- Clamps a suction-cup holder to the front of a slotted crossbar, while a second nut is tightened from behind.
- The crossbar is a channel, 24.3 mm between its walls and 7.5 mm deep. Its floor is the datum and has a slot 14.2 mm wide. Along each wall a strip of the floor, 2 mm wide, lies 0.1 mm lower.
- The holder's M14 x 1 thread passes through the slot and ends 7 mm above the floor.
- No spanner fits in the channel, yet this part must not turn under 5 N m. It must slide along freely when loose.
- 4,000 a year; indoors, sometimes oily.

The channel can do the work of a spanner if the part has two parallel sides close to its walls. A hexagon 24 mm across flats has 0.3 mm of play there: it slides, but cannot turn. Hexagon bar comes with those flats, so each nut is a sawn slice, faced, chamfered and tapped on the lathe, with no milling.

At 4 mm thick it has four turns of thread. The rear nut's 5 N m gives about 5 / (0.2 x 0.014) = 1.8 kN, light work for steel. The bearing face is 23 mm across, but it touches only the raised middle of the floor, which is 24.3 - 2 x 2 = 20.3 mm wide. That leaves 3.05 mm of bearing on each side of the slot, about 90 mm² in all, and a pressure of 20 MPa, which the aluminium crossbar takes easily.

Both faces are alike, so it goes in either way up. Free-cutting steel suits the tapping, and nickel plating keeps off rust.

CAD program (CadQuery, mm):

```python
"""Cup nut."""

from math import cos, radians, tan
import cadquery as cq

M14 = 14
EDGE = 0.3  # broken edges and lead-ins
NUT_THICK = 4
CUP_NUT = (24, 23, 20)  # across flats, bearing face, angle of the chamfer


def half_section(points):
    """A sketch from (radius, z) corners, to be revolved about Z."""
    return cq.Workplane("XZ").polyline(points).close()


def hexagon(across_flats, z=0):
    """A hexagon at height z with two of its corners on X."""
    return cq.Workplane("XY", origin=(0, 0, z)).polygon(6, across_flats / cos(radians(30)))


def corner_chamfer(across_flats, face, angle):
    """The radius just outside a hexagon's corners, and how far its chamfer has dropped there."""
    reach = across_flats / 2 / cos(radians(30)) + 0.1
    return reach, (reach - face / 2) * tan(radians(angle))


def chamfered_hexagon(across_flats, face, angle, z0, z1):
    reach, drop = corner_chamfer(across_flats, face, angle)
    turned = half_section(
        [(0, z0), (face / 2, z0), (reach, z0 + drop), (reach, z1 - drop), (face / 2, z1), (0, z1)]
    ).revolve(360, (0, 0), (0, 1))
    return hexagon(across_flats, z0).extrude(z1 - z0).intersect(turned)


form = CUP_NUT

nut = (
    chamfered_hexagon(*form, 0, NUT_THICK)
    .faces(">Z").workplane(origin=(0, 0, NUT_THICK))
    .cskHole(M14, M14 + EDGE, 90)
    .faces("<Z").workplane(origin=(0, 0, 0))
    .cskHole(M14, M14 + EDGE, 90)
)

result = nut
```
